Needed, 3,200 a year: the first gear on a small 12 V motor. It drives a larger gear at 1/3.57 of the motor's speed. Axial sizes are from the motor's face.

- Shaft: 8 mm, ending at 35.7 mm, with a 2 × 2 mm key from 12.5 to 22.5 mm that stands 0.8 mm proud.
- Washers on the shaft end at 5.1 mm. The pinion rests on them, and a push-on clip on the shaft, against its far end, keeps it there.
- Mating gear: 50 teeth, module 1.25, pressure angle 14.5 degrees, profile shift 0.06, hardened. Its teeth lie from 12.25 to 22.25 mm, and its axis is 40.64 mm away.
- Torque 0.45 N m continuous, 1.06 N m for 2 s, in both directions, up to 5,310 rpm.
- Greased, in a closed housing.

A ratio of 3.57 to a 50-tooth gear means 14 teeth. At 14.5 degrees so few teeth would be badly undercut, so they are shifted outward by half a module. That thickens their roots, makes up most of the extra centre distance over the plain 40 mm, and leaves about 2.7 mm of steel between keyway and tooth root.

At 1.06 N m the tooth force is 1.06 / 0.00875 = 121 N, which is light. The small pinion turns most often, though, so wear decides: 42CrMo4, hobbed and hardened, with the bore ground after hardening.

The teeth are 12.5 mm wide and overlap the mating gear by 1.25 mm at each end, so small axial errors don't shorten the contact. A 5.9 mm hub carries them out from the washers. It is 14 mm across, less than the 15.6 mm root circle, so the hob can run out over it. The keyway goes right through for broaching.

CAD program (CadQuery, mm):

```python
"""Motor pinion. z = 0 is the hub's end on the washers, 5.1 mm from the motor's face; +z points away from the motor."""

import math
import cadquery as cq

MOTOR_SHAFT = 8
KEY = 2
KEYWAY_TO = 5
PRESSURE_ANGLE = 14.5
BACKLASH = 0.08
MODULE = 1.25
PINION = (14, 0.5)
PINION_HUB, PINION_FACE, PINION_HUB_D = 5.9, 12.5, 14


def polar(r, degrees):
    return r * math.cos(math.radians(degrees)), r * math.sin(math.radians(degrees))


def gear(teeth, shift, width):
    """Involute teeth, the first centred on +x."""
    alpha, pitch = math.radians(PRESSURE_ANGLE), MODULE * teeth / 2
    base, tip, root = pitch * math.cos(alpha), pitch + MODULE * (1 + shift), pitch - MODULE * (1.25 - shift)
    involute = lambda r: math.tan(a := math.acos(base / r)) - a
    half = lambda r: math.degrees((MODULE * (math.pi / 2 + 2 * shift * math.tan(alpha)) - BACKLASH) / (2 * pitch) + involute(pitch) - involute(max(r, base)))
    start = max(base, root + 0.3 * MODULE)
    radii = [start + (tip - start) * f for f in (0, 0.15, 0.4, 0.7, 1)]
    foot = half(start) + math.degrees(0.12 * MODULE / root)
    outline = cq.Workplane("XY").moveTo(*polar(root, -foot))
    for k in range(teeth):
        turn = 360 * k / teeth
        rising = [polar(r, turn - half(r)) for r in radii]
        falling = [polar(r, turn + half(r)) for r in reversed(radii)]
        outline = (
            outline.lineTo(*rising[0])
            .spline(rising[1:], includeCurrent=True)
            .lineTo(*falling[0])
            .spline(falling[1:], includeCurrent=True)
            .lineTo(*polar(root, turn + foot))
            .lineTo(*polar(root, turn + 360 / teeth - foot))
        )
    return outline.close().extrude(width)


def keyed_bore(length):
    """For the 8 mm motor shaft and its 2 x 2 key."""
    return (
        cq.Workplane("XY")
        .circle(MOTOR_SHAFT / 2)
        .extrude(length)
        .moveTo(KEYWAY_TO / 2, 0)
        .rect(KEYWAY_TO, KEY)
        .extrude(length)
    )


def make_pinion():
    return (
        cq.Workplane("XY")
        .circle(PINION_HUB_D / 2)
        .extrude(PINION_HUB)
        .union(gear(*PINION, PINION_FACE).translate((0, 0, PINION_HUB)))
        .cut(keyed_bore(PINION_HUB + PINION_FACE))
    )


result = make_pinion()
```
